- Floor of a quadcopter's body; 3,000 a year, flown outdoors.
- Datum: centre of the aircraft, x left, y aft, in mm.
- Four arm roots, 7.5 thick, are clamped between it and a 3 mm plate above. M3 screws from below at (±15.25, ±15.25), (±23.3, ±23.3) and (±12.5, ±53.5). The arms leave at 45 degrees, 15 wide.
- M3 screws also hold two camera plates at (±14.25, -95) and two posts at (±12.5, 112.5).
- A video transmitter's heat sink, 29 x 30.5, sits at y 81.5 on M1.6 screws 25 square; the plate should cool it.
- A buzzer needs M2 screws at (±6, -73.8).
- The speed controller above the centre needs air from below.
- Each motor, 148.5 out to the side and 148.5 fore or aft, lifts with 35 N.

Every neighbour needs a flat face and holes, so this is flat sheet: 3 mm 7075-T6, laser cut, drilled and anodised. Aluminium also spreads the transmitter's heat.

Two motors on one side bend the hub by 2 × 35 × 148.5 = 10,400 N mm. The two plates, 10.5 mm apart at mid-thickness, share that as a pull and push of 990 N, which is about 20 MPa where this plate is weakest, beside its middle opening.

Four lobes follow the arms to 40 mm from the centre, which leaves 7 mm beyond the clamp screws. Elsewhere the plate is only about 35 mm wide, and it narrows to 26 mm beside the transmitter.

An 18 x 20 mm opening in the middle feeds air to the speed controller. One of 14 x 16 mm lies under the transmitter's fins and leaves the sink's rim in contact with the metal. The M3 holes are 3.2 mm, the M2 holes 2.2 mm and the M1.6 holes 1.8 mm.

The part in CadQuery (millimetres):

```python
"""Bottom plate."""

import math
import cadquery as cq

PLATE_T = 3
M3_CLEAR = 3.2
M2_CLEAR = 2.2
M16_CLEAR = 1.8
ARM_W = 15
SIDE_X = 17.3
WAIST_X = 17.3
LOBE_END, CLAMP_AT = 40, 33  # along the arm
STACK = 30.5  # flight stack pattern, 30.5 square
POST_X, POST_Y, TAIL_POST_Y = 12.5, 53.5, 112.5
NOSE_X = 14.25
NOSE_FOOT_Y = -95
ARM_EDGE = ARM_W / math.sqrt(2)  # where an arm's edge crosses the axes
BOTTOM_NOSE = [(0, -102, 20), (9, -99.5, 10), (SIDE_X, -99.5, 2.5)]
BOTTOM_TAIL = [(SIDE_X, 69.5, 3), (13, 73.5, 3), (13, 90, 3), (17.8, 94.5, 3), (17.8, 127.5, 1.5), (11, 127.5, 2), (9.5, 132.5, 2)]
BOTTOM_VENTS = [(-33, 10, 22), (0, 18, 20), (81.5, 14, 16)]  # y, width, length
BUZZER_Y = -64.8
BUZZER_EAR = (6, -9)
VTX_Y = 81.5
VTX_HOLES = 25


def outline(corners):
    """A closed wire of straight lines through corners (x, y, radius)."""
    points = [cq.Vector(x, y) for x, y, _ in corners]
    runs = []
    for k, (_, _, radius) in enumerate(corners):
        here = points[k]
        back, on = (points[k - 1] - here).normalized(), (points[(k + 1) % len(points)] - here).normalized()
        half = back.getAngle(on) / 2
        tangent = radius / math.tan(half)
        middle = here + (back + on).normalized() * (radius / math.sin(half) - radius)
        runs.append([(p.x, p.y) for p in (here + back * tangent, middle, here + on * tangent)])
    wire = cq.Workplane("XY").moveTo(*runs[-1][2])
    for start, middle, end in runs:
        wire = wire.lineTo(*start).threePointArc(middle, end)
    return wire.close()


def both_sides(half):
    """The corners of a left half, followed by their mirror images."""
    return list(half) + [(-c[0], *c[1:]) for c in reversed(half) if c[0]]


def turned(corners, angle):
    c, s = math.cos(math.radians(angle)), math.sin(math.radians(angle))
    return [(p[0] * c - p[1] * s, p[0] * s + p[1] * c, *p[2:]) for p in corners]


def pair(x, y):
    return [(x, y), (-x, y)]


def four(x, y):
    return pair(x, y) + pair(x, -y)


STACK_HOLES = four(STACK / 2, STACK / 2)
CLAMP_HOLES = four(*turned([(CLAMP_AT, 0)], 45)[0])
POST_HOLES = four(POST_X, POST_Y)
TAIL_POST_HOLES = pair(POST_X, TAIL_POST_Y)
VTX_SCREWS = [(x, VTX_Y + y) for x, y in four(VTX_HOLES / 2, VTX_HOLES / 2)]
BUZZER_SCREWS = pair(BUZZER_EAR[0], BUZZER_Y + BUZZER_EAR[1])
WAIST_R = 13
LOBE_R = 5
LOBE_TIP_R = 1.5
LOBE_PIT_R = 2.6
LOBE = [(*turned([(LOBE_END, -ARM_W / 2)], 45)[0], LOBE_R), (*turned([(LOBE_END, ARM_W / 2)], 45)[0], LOBE_TIP_R), (SIDE_X, SIDE_X + ARM_EDGE, LOBE_PIT_R)]
WAIST = (WAIST_X, WAIST_X - ARM_EDGE, WAIST_R)
HUB_SIDE = [(x, -y, r) for x, y, r in reversed([WAIST] + LOBE)] + [WAIST] + LOBE  # both lobes of one side, from the front

plate = outline(both_sides(BOTTOM_NOSE + HUB_SIDE + BOTTOM_TAIL)).extrude(PLATE_T)

for y, width, length in BOTTOM_VENTS:
    vent = cq.Workplane("XY").center(0, y).rect(width, length).extrude(PLATE_T).edges("|Z").fillet(3)
    plate = plate.cut(vent)

for holes, diameter in [
    (STACK_HOLES + CLAMP_HOLES + POST_HOLES + TAIL_POST_HOLES + pair(NOSE_X, NOSE_FOOT_Y), M3_CLEAR),
    (VTX_SCREWS, M16_CLEAR),
    (BUZZER_SCREWS, M2_CLEAR),
]:
    plate = plate.faces(">Z").workplane(origin=(0, 0, PLATE_T)).pushPoints(holes).hole(diameter)

result = plate
```
